Contact blade for a busway outlet: a plug-in box pushes its spring jaw down over it and draws 160 A. There are four to a product, so 12,000 a year.

Heights are from the top edge of the aluminium busbar below. The blade is welded to a flat milled seat in that edge, 30 long, 4 wide and 2 below datum. Potting compound will bury everything up to 3.8 above datum. The jaw grips a blade 4 thick and at least 30 long, and wants at least 12 of clean flat height above the compound. An insulating bar runs lengthwise overhead at 20, and the blade must not touch it. The jaw's leaves come down from above and may arrive slightly off centre. The blade is tinned together with its busbar.

The blade has one section all along its length, so it is a 30 mm slice of an extruded strip. The alloy is 6101-T6, a conductor grade that welds to the aluminium bar and takes the same tin.

Its foot is square and 4 thick, to match the seat for a butt weld through the whole 4 x 30. That gives 120 mm² and 1.33 A/mm² at 160 A.

The strip is 21 tall: 2 down to the seat and 19 above datum, which leaves 1 mm under the insulating bar. Both top edges have a 1.2 chamfer to spread the leaves of a jaw that arrives off centre. Between compound and chamfer, 14 mm of flat remains, 2 more than the jaw needs.

The model, in FreeCAD:

```python
"""Live tab. A blade with a square foot, and a lead-in for the jaw"""

import FreeCAD as App
import Part
from FreeCAD import Vector

BAR_T = 4
TAB_L = 30
TAB_T = 4
TAB_H = 19  # over the busbar: 14 of bare flat, and the tip lies 1 under the insulating bar
TAB_LEAD = 1.2
TAB_SEAT = BAR_T / 2  # the bar's round edge is milled away here, for a square butt weld through the whole section


section = Part.makePolygon([
    Vector(-TAB_T / 2, -TAB_L / 2, -TAB_SEAT),
    Vector(TAB_T / 2, -TAB_L / 2, -TAB_SEAT),
    Vector(TAB_T / 2, -TAB_L / 2, TAB_H - TAB_LEAD),
    Vector(TAB_T / 2 - TAB_LEAD, -TAB_L / 2, TAB_H),
    Vector(-TAB_T / 2 + TAB_LEAD, -TAB_L / 2, TAB_H),
    Vector(-TAB_T / 2, -TAB_L / 2, TAB_H - TAB_LEAD),
    Vector(-TAB_T / 2, -TAB_L / 2, -TAB_SEAT),
])
tab = Part.Face(section).extrude(Vector(0, TAB_L, 0))

result = tab
Part.show(result)
```
